- Carries the pivot of a sprung wheel arm under the floor plate of an indoor guide robot.
- Datum: the pivot axis, which lies across the robot, 20 mm below the plate's underside.
- Plate: 8 mm steel, free to be drilled. Its opening for the arm begins 17 mm behind the axis.
- Pin: ground steel, 10 f7, 50 mm long. It must not turn or wander.
- Arm: its eye is 24 mm across and 28 mm wide, with a 1 mm bush flange on each side. The arm leaves to the rear and swings from 5.3 degrees down to 9 degrees up.
- Load: up to 200 N upward on the tyre, whose middle is 53 mm outboard of the arm's middle.
- Room below the axis: 15 mm.
- Dry, some floor dust. 200 a year.

The tyre's offset matters more than its weight: 200 N × 53 mm = 10.6 N m tries to twist the pin in its seats. I hold the pin in two cheeks, 40 mm apart between centres, so each takes about 264 N. On 10 × 9.8 mm that is under 3 MPa, and 6061-T6 is ample.

At 200 a year the block is milled from flat bar, with both cheeks reamed in one pass so that the pin lies true. The slot is 30.4 mm wide, which leaves the arm and its flanges 0.4 mm of end play. It is open to the rear for the arm. In front a 4 mm web ties the cheeks together, 3 mm clear of the eye. The slot's 5.5 mm corners let a 10 mm cutter sweep round.

Four blind M5 threads in the foot take screws from above the plate. The block ends 11 mm below the axis, which leaves 6 mm under the bore for an M4 set screw that locks the pin.

The part in FreeCAD (millimetres):

```python
"""Pivot block, drawn upside down. Its foot, at z = 0, is screwed under the chassis plate; z points down from there, and the pivot axis lies at z = 20."""

import math
import FreeCAD as App
import Part
from FreeCAD import Vector

UP = Vector(0, 0, 1)
LEFT = Vector(1, 0, 0)


def pair(x, *rest):
    return [(x, *rest), (-x, *rest)]


PITCH = {2.5: 0.45, 3: 0.5, 4: 0.7, 5: 0.8, 6: 1}
LEAD_IN = 0.5
CHASSIS_Z = 68
ARM_W = 28
PIVOT_Z = 48
PIN_BORE = 10
BLOCK_W = 50
BLOCK_GAP = 30.4
BLOCK_FRONT, BLOCK_BACK, BLOCK_H, BLOCK_WEB = -19, 12, 31, 4
BLOCK_HOLES = [*pair(20, -13), *pair(20, 7)]
BLOCK_SET_X = 20
BLOCK_THREAD = 10


def rounded_box(width, depth, height, corner, point):
    """A box with rounded upright edges."""
    box = Part.makeBox(width, depth, height, point)
    upright = [e for e in box.Edges if abs(e.BoundBox.ZLength - height) < 0.01]
    return box.makeFillet(corner, upright)


def tapped_hole(d, depth):
    """A blind thread up from z = 0, with the run-out and the point of its drill."""
    core, end = (d - PITCH[d]) / 2, depth + 3 * PITCH[d]
    thread = Part.makeCylinder(d / 2, depth)
    run_out = Part.makeCylinder(core, end - depth, Vector(0, 0, depth))
    point = Part.makeCone(core, 0, core * math.tan(math.radians(20)), Vector(0, 0, end))
    return thread.fuse(run_out).fuse(point).removeSplitter()


BLOCK_PIN_Z = CHASSIS_Z - PIVOT_Z

part = rounded_box(BLOCK_W, BLOCK_BACK - BLOCK_FRONT, BLOCK_H, 2, Vector(-BLOCK_W / 2, BLOCK_FRONT, 0))
part = part.cut(rounded_box(BLOCK_GAP, 2 * ARM_W, BLOCK_H, 5.5, Vector(-BLOCK_GAP / 2, BLOCK_FRONT + BLOCK_WEB, 0)))
part = part.cut(Part.makeCylinder(PIN_BORE / 2, BLOCK_W, Vector(-BLOCK_W / 2, 0, BLOCK_PIN_Z), LEFT))
part = part.cut(Part.makeCone(PIN_BORE / 2 - LEAD_IN, PIN_BORE / 2 + LEAD_IN, 2 * LEAD_IN,
                              Vector(BLOCK_W / 2 - 2 * LEAD_IN, 0, BLOCK_PIN_Z), LEFT))
part = part.cut(Part.makeCylinder(4 / 2, BLOCK_H - BLOCK_PIN_Z, Vector(BLOCK_SET_X, 0, BLOCK_PIN_Z), UP))
for x, y in BLOCK_HOLES:
    part = part.cut(tapped_hole(5, BLOCK_THREAD).translated(Vector(x, y, 0)))

result = part.removeSplitter()
Part.show(result)
```
